Carrier that hangs a centrifuge's motor on soft mounts and keeps spilled sample out of it. Heights in mm from the motor's mounting face, radii from its shaft.

- Motor: can 27.7 across, bearing boss 10 x 2, two M2.5 holes 16 apart, speed 6,000 rpm.
- Three rubber bushes at radius 25.3, 120° apart, one of them at the front: bore 5.8, 11 long when free, to be squeezed to 10.2 between heights -2.4 and -12.6. Each is fixed by a 2.9 screw and a washer from below.
- Deck at -6.5, with a collar of radius 15.5 to 17 up to -3.5.
- Above, a hub stem 5.9 across widens at 6.5 to 22.4. The rotor's foot, 25 across, reaches down to 10.5; its wider neck begins at 19.3.
- Tubes sweep the space where radius plus height exceeds 46.
- Liquid dripping through the rotor must drain to the rear.
- 70% ethanol, 4 to 40 °C. Yearly need: 30,000.

Drainage shapes this part. Liquid lands in a well of 13.3 mm radius, which leaves about 1 mm round the rotor's foot. A gutter 5 mm wide, falling at 4°, leads it out at the rear.

Two things stand above the well's floor: a chimney round the shaft, up to 5.6 mm, and a pad that lifts the screw holes to 3 mm. Liquid would have to rise over these to reach the motor.

Outside, the cone spreads to 73 mm at the foot, 1.2 mm above the deck, so it covers the bushes and sheds drips beyond the collar.

Three bosses pass through the bushes. Their shoulders and the washers stand 10.2 mm apart, so the screws bottom on plastic and the squeeze on the rubber is always the same.

It is an ABS moulding. Well, gutter and bosses all lie along the pull, so a plain two-part mould makes it.

The part in OpenSCAD (millimetres):

```openscad
// Motor cone. Heights count from the centrifuge's underside, so the motor's mounting face lies at MOTOR_Z; x points to the rear.

$fn = 96;
eps = 0.01;

WALL = 2;
DRAFT = 1;
RIB_DRAFT = 0.6;
DECK_Z = 47.5;
SMALL_SCREW = [2.9, 9.5];
PILOT = 0.8;
CONE_PROFILE = [[36.6, 48.7], [36.5, 49.4], [19.8, 64.5], [17.5, 71.3]];  // radius, height
CONE_WALL = 1.6;
WELL_R = 13.3;
MOTOR_Z = 54;
MOTOR_BOSS = 10;
MOTOR_SCREW_X = 8;
WELL_Z = MOTOR_Z + CONE_WALL;
PAD_Z = MOTOR_Z + 3;
CHIMNEY_R = 3.7;
CHIMNEY_TOP = 59.6;
DRAIN_W = 5;
DRAIN_ANGLE = 25;
MOUNT_R = 25.3;
MOUNTS = 3;
MOUNT_HOLE = 10;
ISOLATOR_HALF = 5.5;
SQUEEZE = 0.4;
ISOLATOR = [[MOUNT_HOLE / 2, WALL / 2], [6.3, WALL / 2], [6.3, 2], [5, 2.2], [5, 3.8], [3.8, 4.8], [3.8, ISOLATOR_HALF],
            [SMALL_SCREW[0], ISOLATOR_HALF], [SMALL_SCREW[0], 4.5], [4.2, 3.4]];  // its upper half
MOUNT_Z = DECK_Z - WALL / 2;
MOUNT_FOOT = MOUNT_Z - ISOLATOR_HALF + SQUEEZE;
MOUNT_TOP = MOUNT_Z + ISOLATOR_HALF - SQUEEZE;
RIM_FILLET = 0.6;

foot = CONE_PROFILE[0];
edge = CONE_PROFILE[1];
shoulder = CONE_PROFILE[2];
top = CONE_PROFILE[3];

function slope(height, angle = DRAFT) = height * tan(angle);

function arc(centre, r, from, to, steps = 12) =
    [for (i = [0 : steps]) let (a = from + (to - from) * i / steps) centre + r * [cos(a), sin(a)]];

// A bar along x whose half width changes with its height.
module wedge(x0, x1, z0, half0, z1, half1) {
    translate([x0, 0, 0])
        rotate([90, 0, 90])
            linear_extrude(x1 - x0)
                polygon([[-half0, z0], [half0, z0], [half1, z1], [-half1, z1]]);
}

// A profile of [radius, height] points, revolved about z.
module turned(profile) {
    rotate_extrude() polygon(profile);
}

// A drafted hole for a thread-forming screw.
module pilot(screw, deep) {
    r = PILOT * screw[0] / 2 + 0.05;
    turned([[0, -eps], [r, -eps], [r - slope(deep, RIB_DRAFT), deep], [0, deep]]);
}

// The gutter that falls from the well's floor to the back of the cone, or the outside of its walls
module drain(wall = 0) {
    rotate([0, 0, DRAIN_ANGLE])
        translate([WELL_R, 0, WELL_Z])
            rotate([0, 4, 0])
                wedge(-2, 22, -wall, DRAIN_W / 2 + wall, 18, DRAIN_W / 2 + wall + slope(18));
}

module at_mounts() {
    for (i = [0 : MOUNTS - 1])
        rotate([0, 0, 60 + i * 360 / MOUNTS]) translate([MOUNT_R, 0, 0]) children();
}

module room() {
    boss = SMALL_SCREW[0];
    seat = ISOLATOR[6][0];
    inside = [[WELL_R + CONE_WALL - 0.1, MOTOR_Z], [WELL_R + CONE_WALL + 0.1, top[1] - 2.5], [top[0] - 1, top[1] - 2.5],
              [shoulder[0] - 1.5, shoulder[1] - 0.8], [foot[0] - 1.7, foot[1]]];
    difference() {
        turned(concat([[0, MOUNT_FOOT - 1], [0, MOTOR_Z]], inside, [[inside[4][0], MOUNT_FOOT - 1]]));
        drain(1.2);
        at_mounts()  // bosses through the isolators, with shoulders that stand on them
            turned([[0, MOUNT_FOOT - 2], [boss, MOUNT_FOOT - 2], [boss, MOUNT_FOOT], [boss + 0.1, MOUNT_TOP],
                    [seat, MOUNT_TOP], [seat + 0.15, shoulder[1]], [0, shoulder[1]]]);
    }
    at_mounts() translate([0, 0, MOUNT_FOOT]) pilot(SMALL_SCREW, 15.2);
}

// The outside of the cone and its well, with a rounded rim
module shell() {
    well_top = WELL_R + 0.25;
    outer_tilt = atan((shoulder[0] - top[0]) / (top[1] - shoulder[1]));
    inner_tilt = atan((well_top - WELL_R) / (top[1] - WELL_Z));
    outer = [top[0] - RIM_FILLET * tan((90 - outer_tilt) / 2), top[1] - RIM_FILLET];
    inner = [well_top + RIM_FILLET * tan((90 - inner_tilt) / 2), top[1] - RIM_FILLET];
    turned(concat(
        [[0, MOUNT_FOOT], [foot[0] - 3, MOUNT_FOOT], [foot[0] - 3, foot[1]], foot, edge, shoulder],
        arc(outer, RIM_FILLET, outer_tilt, 90),
        arc(inner, RIM_FILLET, 90, 180 - inner_tilt),
        [[WELL_R, WELL_Z], [0, WELL_Z]]));
}

module cone() {
    difference() {
        union() {
            difference() {
                shell();
                room();
                drain();
            }
            // a pad lifts the screw holes off the floor, and a chimney guards the bearing
            translate([0, 0, WELL_Z - eps])
                linear_extrude(PAD_Z - WELL_Z + eps) {
                    hull()
                        for (x = [-MOTOR_SCREW_X, MOTOR_SCREW_X])
                            translate([x, 0]) circle(d = 6.4);
                    circle(MOTOR_BOSS / 2 + CONE_WALL);
                }
            turned([[0, PAD_Z - eps], [CHIMNEY_R + 1.1, PAD_Z - eps], [CHIMNEY_R + 1.1, PAD_Z],
                    [CHIMNEY_R + 1, CHIMNEY_TOP], [0, CHIMNEY_TOP]]);
        }
        translate([0, 0, MOTOR_Z - eps]) {
            cylinder(r = CHIMNEY_R, h = CHIMNEY_TOP - MOTOR_Z + 2 * eps);
            cylinder(r = MOTOR_BOSS / 2 + 0.05, h = 2.1 + eps);
            for (x = [-MOTOR_SCREW_X, MOTOR_SCREW_X])
                translate([x, 0, 0]) cylinder(r = 1.4, h = PAD_Z - MOTOR_Z + 2 * eps);
        }
    }
}

cone();
```
